- The same part serves twice in a small toy helicopter: as chassis and as upper deck. 40,000 a year.
- Datum: its centre, z up, nose toward -y. A 40 x 56 mm circuit card lies on its top (chassis) or underside (deck), 4 mm from the datum.
- Upright snap pins, 8 mm long, enter at (±16, ±8) and (±16, ±24).
- Level snap pins enter the sides (x = ±20) at y = ±16, and the front (y = -28) at x = 0, all at z = 0.
- Every pin hole: 4.85 mm at its narrowest, with a 6.2 x 0.8 mm counterbore at both ends, on an 8 mm grid. Children add blocks on all sides.
- As deck, a motor 21.6 mm across passes through the middle. As chassis, nuts 5.6 mm across hang 1.5 mm below the card at (9, -17) and (-7, 8).
- Each wheel loads its pin with 5.4 N, 4 mm outside the frame.

The motor and the nuts need an open middle, and the pins need material all round it. That gives a ring of 8 mm wide rails round a 24 x 40 mm window, which leaves the motor at least 1.1 mm on each side.

At 40,000 a year it is injection moulded in ABS. Eight holes stand upright and twelve lie level, six of them in the sides and six in the ends, so the frame can be built on from every side. Four slides form the level holes.

The inner counterbores of the level holes cannot be reached by those slides. I make them arches that are open downward, so the core that forms the window draws them too.

Pockets 2.8 mm deep core out the long rails from both faces. The lower pockets leave a 1.9 mm inner wall, because the arches take 0.8 mm from it and 1.1 mm must remain. The short rails are 7.4 mm high, with recesses in their outer faces.

The model, in CadQuery:

```python
"""Frame. Open frame of 5 x 7 modules."""

import math
import cadquery as cq

PITCH = 8.0
BEAM = 8.0
BEAM_R = 3.8
HOLE_D, CORE_DRAFT = 4.85, 0.6  # where two core pins meet; the hole opens to 4.9 at its ends
CBORE_D, CBORE_H, CBORE_CORNER = 6.2, 0.8, 0.15  # the standard's counterbore, for a pin's collar or lip
RING_R = BEAM_R  # boss round a pin hole
WALL, DRAFT = 1.1, 1.0  # walls thick enough to fill in ABS
POCKET_R = 0.25
RIB_WALL = 1.05
FRAME_W, FRAME_L = 5 * PITCH, 7 * PITCH
POST_X, POST_Y = 2 * PITCH, 3 * PITCH
WHEEL_Y = 2 * PITCH
END_RAIL_H, RAIL_POCKET = 7.4, 2.8
END_POCKET, END_POCKET_X = 2.4, 14.6  # the outer recesses run out round the corners
CARD_CROSSES = [(sx * POST_X, sy * y) for sx in (-1, 1) for sy in (-1, 1) for y in (PITCH, POST_Y)]


def turned(*points):
    """A solid of revolution about z from (radius, z) corners."""
    return cq.Workplane("XZ").polyline(points).close().revolve(360, (0, 0, 0), (0, 1, 0))


def drafted_both_ways(outline, height):
    """A slab that is widest at its middle plane, where the mould parts."""
    return outline.extrude(height / 2, taper=DRAFT).mirror("XY", union=True)


def pin_hole(length):
    """A pin hole along z, with a counterbore at each end for a collar or a lip."""
    end, land = length / 2, length / 2 - CBORE_H
    mouth = HOLE_D / 2 + land * math.tan(math.radians(CORE_DRAFT))
    floor = CBORE_D / 2 - CBORE_H * math.tan(math.radians(2 * DRAFT))
    half = [(mouth, land), (floor - CBORE_CORNER, land), (floor, land + CBORE_CORNER), (CBORE_D / 2, end), (0, end)]
    return turned(*[(r, -z) for r, z in reversed(half)], (HOLE_D / 2, 0), *half)


def frame_window():
    """The frame's opening, with the arches that take the pins' lips. They are open downward, for the core."""
    x, y = POST_X - PITCH / 2, POST_Y - PITCH / 2
    lean = BEAM / 2 * math.tan(math.radians(DRAFT))

    def arch(plane, origin, length):
        return (
            cq.Workplane(plane, origin=origin)
            .moveTo(-CBORE_D / 2, 0)
            .threePointArc((0, CBORE_D / 2), (CBORE_D / 2, 0))
            .lineTo(CBORE_D / 2 + lean, -BEAM / 2)
            .lineTo(-CBORE_D / 2 - lean, -BEAM / 2)
            .close()
            .extrude(length)
        )

    lower_face = (0, 0, -BEAM / 2)
    opening = (
        cq.Workplane("XY", origin=lower_face)
        .placeSketch(cq.Sketch().rect(2 * (x + lean), 2 * (y + lean)).vertices().fillet(2 * POCKET_R))
        .extrude(BEAM, taper=DRAFT)
    )
    arch_backs = (
        cq.Workplane("XY", origin=lower_face)
        .rect(2 * (x + CBORE_H + lean), 2 * (y + CBORE_H + lean))
        .extrude(BEAM, taper=DRAFT)
    )
    window = cq.Workplane("XY")
    for along in (-WHEEL_Y, 0, WHEEL_Y):
        window = window.union(arch("YZ", (-POST_X, along, 0), 2 * POST_X))
    for along in (-PITCH, 0, PITCH):
        window = window.union(arch("XZ", (along, POST_Y, 0), 2 * POST_Y))
    return window.intersect(arch_backs).union(opening)


def frame_end_pockets():
    """The recesses in the outer face of a short rail, seen along y."""
    return (
        cq.Sketch()
        .rect(2 * END_POCKET_X, END_RAIL_H - 2 * RIB_WALL)
        .push([(x, 0) for x in (-PITCH, 0, PITCH)])
        .circle(RING_R, mode="s")
        .reset()
        .vertices()
        .fillet(POCKET_R)
    )


def frame_end_recesses():
    """Those of the rail at +y, which leave the round corners standing."""
    corners = (
        cq.Workplane("XY", origin=(0, 0, -BEAM / 2))
        .pushPoints([(POST_X, POST_Y), (-POST_X, POST_Y)])
        .circle(PITCH / 2)
        .extrude(BEAM)
    )
    return (
        cq.Workplane("XZ", origin=(0, FRAME_L / 2, 0))
        .placeSketch(frame_end_pockets())
        .extrude(END_POCKET, taper=DRAFT)
        .cut(corners)
    )


def rail_pockets(inner_wall):
    """The recesses between the upright holes of the long rail at +x."""
    width = PITCH - WALL - inner_wall
    return (
        cq.Sketch()
        .push([(FRAME_W / 2 - WALL - width / 2, 0)])
        .rect(width, 2 * POST_Y)
        .reset()
        .push([(POST_X, y) for y in (-POST_Y, -PITCH, PITCH, POST_Y)])
        .circle(RING_R, mode="s")
        .reset()
        .vertices()
        .fillet(POCKET_R)
    )


def frame_recesses(inner_wall):
    """The rail's pockets from the lower face up, less the tubes of the level holes."""
    tubes = (
        cq.Workplane("YZ", origin=(-FRAME_W / 2, 0, 0))
        .pushPoints([(y, 0) for y in (-WHEEL_Y, 0, WHEEL_Y)])
        .circle(RING_R)
        .extrude(FRAME_W)
    )
    return (
        cq.Workplane("XY", origin=(0, 0, -BEAM / 2))
        .placeSketch(rail_pockets(inner_wall))
        .extrude(RAIL_POCKET, taper=DRAFT)
        .cut(tubes)
        .mirror("YZ", union=True)
    )


def level_hole():
    """A pin hole whose inner counterbore is one of the window's arches; z points out of the frame."""
    end, land = BEAM / 2, BEAM / 2 - CBORE_H
    return turned((0, -end), (HOLE_D / 2, -end), (HOLE_D / 2, land), (CBORE_D / 2, land), (CBORE_D / 2, end), (0, end))


def side_holes():
    return [
        cq.Location((0, 0, 0), (0, 0, 1), turn) * cq.Location((POST_X, y, 0), (0, 1, 0), 90)
        for turn in (0, 180)
        for y in (-WHEEL_Y, 0, WHEEL_Y)
    ]


def end_holes():
    return [
        cq.Location((0, 0, 0), (0, 0, 1), turn) * cq.Location((x, POST_Y, 0), (1, 0, 0), -90)
        for turn in (0, 180)
        for x in (-PITCH, 0, PITCH)
    ]


rail = cq.Workplane("XY").pushPoints([(POST_X, 0)]).slot2D(FRAME_L, PITCH, 90)
ends = cq.Workplane("XY").rect(2 * POST_X, FRAME_L)
end_recesses = frame_end_recesses()

frame = (
    drafted_both_ways(rail, BEAM)
    .mirror("YZ", union=True)
    .union(drafted_both_ways(ends, END_RAIL_H))
    .cut(frame_window())
    .cut(frame_recesses(WALL).mirror("XY"))
    .cut(frame_recesses(WALL + CBORE_H))
    .cut(end_recesses)
    .cut(end_recesses.rotate((0, 0, 0), (0, 0, 1), 180))
)

upright = pin_hole(BEAM)
for x, y in CARD_CROSSES:
    frame = frame.cut(upright.translate((x, y, 0)))

level = level_hole().val()
for place in side_holes() + end_holes():
    frame = frame.cut(cq.Workplane(obj=level.moved(place)))

result = frame
```
